This bracket carries an electric screwdriver and lets it give way upward by 15 mm against two springs; 200 a year. Datum: the tool plate's front face and lower edge, on its centreline. The plate's side flanges reach 15 mm ahead, with their inner faces at ±28.5, and the bracket runs between them. A guide block, 27 mm wide with its face 13 mm ahead, has four M3 threads on 20 x 20 around height 102. Rest pads at ±21 mm, 6.8 ahead, have their tops at 80, and stop legs above them end at 123 and house the springs, 9 mm across. The driver is 60 x 56 mm, with a 26 mm pilot and four M4 threads on 33 x 33. Its axis is 48 mm ahead, and the bit's tip, 148 below its flange, belongs at -75. A nozzle bracket below rises to 60. An inductive sensor at height 92, with 1.5 mm range on steel, is screwed into the left flange, flush with its inner face, and must lose sight of the moving piece after 12 mm. A small filter hangs on the left by an M3 screw. The bit pushes up with 75 N.

The bit's tip fixes the driver's flange at height 73, and the nozzle bracket comes up to 60. Between them I fit a shelf 12 mm thick, with its underside at 61, so 1 mm stays free.

Shelf, back and ears are milled from one block of 6061, which keeps the bored pilot seat, 26.1 mm, square to the guide. The back is 56 wide and 6 thick. Its M3 heads are sunk, because the driver's body stands only 1 mm in front of it. 75 N acts 32 mm from the middle of the back and makes 2.4 N m, or about 7 MPa.

Two ears reach back beside the guide block, from 80 to 108: they rest on the pads, stop under the legs after 15 mm and hold the springs in 3 mm pockets. The left ear's lower edge passes the sensor's axis at 92 after 12 mm of rise, so no separate flag is needed. But on aluminium the sensor's range shrinks to about 0.4 x 1.5 = 0.6 mm, and the ear passes 0.5 mm from its face, which is too near the limit: the sensor must be screwed in by 0.2 mm, to leave 0.3.

The part in FreeCAD (millimetres):

```python
"""Driver bracket."""

import FreeCAD as App
import Part
from FreeCAD import Vector

PITCH = {3: 0.5, 4: 0.7, 5: 0.8, 6: 1, 8: 1.25, 16: 2}
CLEAR = {3: 3.4, 4: 4.5, 5: 5.5, 6: 6.6, 8: 9}
BORE = {3: 6.5, 4: 8, 5: 10, 6: 11}
BLOCK_12 = dict(top=13, gap=3, w=27, long=45.4, steel=32.4, along=20, across=20, deep=3.5)
TOOL_W = 56
FLOAT, NOZZLE_FLOAT = 15, 20  # the nozzle leads the bit by the difference
STAGE_RAIL_L, STAGE_Z = 142, (24, 102)  # one rail, and the middles of the nozzle's and the driver's block
BAR_H = 8
LEG_L = 19
EAR_U = 14.5
BAR_Z = (69, STAGE_RAIL_L)
PAD_H = 3
REST_Z = (BAR_H, BAR_Z[0] + BAR_H)  # the seats of the pads that the brackets' ears rest on
EAR_Z = [(rest + PAD_H, bar - LEG_L - stroke) for rest, bar, stroke in zip(REST_Z, BAR_Z, (NOZZLE_FLOAT, FLOAT))]
SPRING_D = 9
SPRING_U = 21
SPRING_Y = -6.8
POCKET = 3
BRACKET_T = 6
BRACKET_TOP = 16
BIT_Y = -48
SHELF_Z, SHELF_T, SHELF_W = 61, 12, 60
DRIVER_PILOT = 26
DRIVER_HOLES = 33
FILTER_Y = BIT_Y
UP = Vector(0, 0, 1)
DOWN = Vector(0, 0, -1)
RIGHT = Vector(1, 0, 0)
REAR = Vector(0, 1, 0)


def both(size):
    return (-size / 2, size / 2)


def grid(a, b):
    """The four corners of a hole pattern."""
    return [(x, y) for x in both(a) for y in both(b)]


def slab(x, y, z):
    """A box between two values on each axis."""
    corner = Vector(min(x), min(y), min(z))
    return Part.makeBox(max(x) - min(x), max(y) - min(y), max(z) - min(z), corner)


def rod(d, start, way, length):
    return Part.makeCylinder(d / 2, length, Vector(*start), way)


def taper(d0, d1, start, way, length):
    return Part.makeCone(d0 / 2, d1 / 2, length, Vector(*start), way)


def holes(shape, points, way, d, depth):
    return shape.cut([rod(d, p, way, depth) for p in points])


def tapped(shape, points, way, m, depth):
    """Blind threads; the core hole goes three pitches further."""
    shape = holes(shape, points, way, m, depth)
    return holes(shape, points, way, round(m - PITCH[m], 1), depth + 3 * PITCH[m])


def counterbored(shape, points, way, m, depth, sink):
    shape = holes(shape, points, way, CLEAR[m], depth)
    return holes(shape, points, way, BORE[m], sink)


def lead_in(shape, d, start, way, size=0.5):
    """The chamfer at the mouth of a bore."""
    return shape.cut(taper(d + 2 * size, d, start, way, size))


def block_holes(block):
    return grid(block["along"], block["across"])


BRACKET_BACK = -BLOCK_12["top"]
BRACKET_FRONT = BRACKET_BACK - BRACKET_T
STAGE_SCREWS = [(u, z) for z, u in block_holes(BLOCK_12)]
SPRINGS_AT = [(u, SPRING_Y) for u in (-SPRING_U, SPRING_U)]


def sprung_back(stage, ears, bottom):
    """A bracket's back, down to this height, and two ears for its springs and stops; the right ear lies against the guide block."""
    shape = slab(both(TOOL_W), (BRACKET_FRONT, BRACKET_BACK), (bottom, stage + BRACKET_TOP))
    for inner, outer in ((-EAR_U, -TOOL_W / 2), (BLOCK_12["w"] / 2, TOOL_W / 2)):
        shape = shape.fuse(slab((inner, outer), (BRACKET_BACK, -0.8), ears))
    shape = holes(shape, [(u, y, ears[1]) for u, y in SPRINGS_AT], DOWN, SPRING_D + 0.4, POCKET)
    return counterbored(shape, [(u, BRACKET_FRONT, stage + z) for u, z in STAGE_SCREWS], REAR, 3, BRACKET_T, 3.2)


bracket = sprung_back(STAGE_Z[1], EAR_Z[1], SHELF_Z)
shelf = slab(both(TOOL_W), (BIT_Y - SHELF_W / 2, BRACKET_FRONT), (SHELF_Z, SHELF_Z + SHELF_T))
bracket = bracket.fuse(shelf).removeSplitter()
top = (0, BIT_Y, SHELF_Z + SHELF_T)
bracket = bracket.cut(rod(DRIVER_PILOT + 0.1, top, DOWN, SHELF_T))
bracket = lead_in(bracket, DRIVER_PILOT + 0.1, top, DOWN)
bracket = holes(bracket, [(u, BIT_Y + y, SHELF_Z) for u, y in grid(DRIVER_HOLES, DRIVER_HOLES)], UP, CLEAR[4], SHELF_T)
bracket = tapped(bracket, [(-TOOL_W / 2, FILTER_Y, SHELF_Z + SHELF_T / 2)], RIGHT, 3, 6)

result = bracket.removeSplitter()
Part.show(result)
```
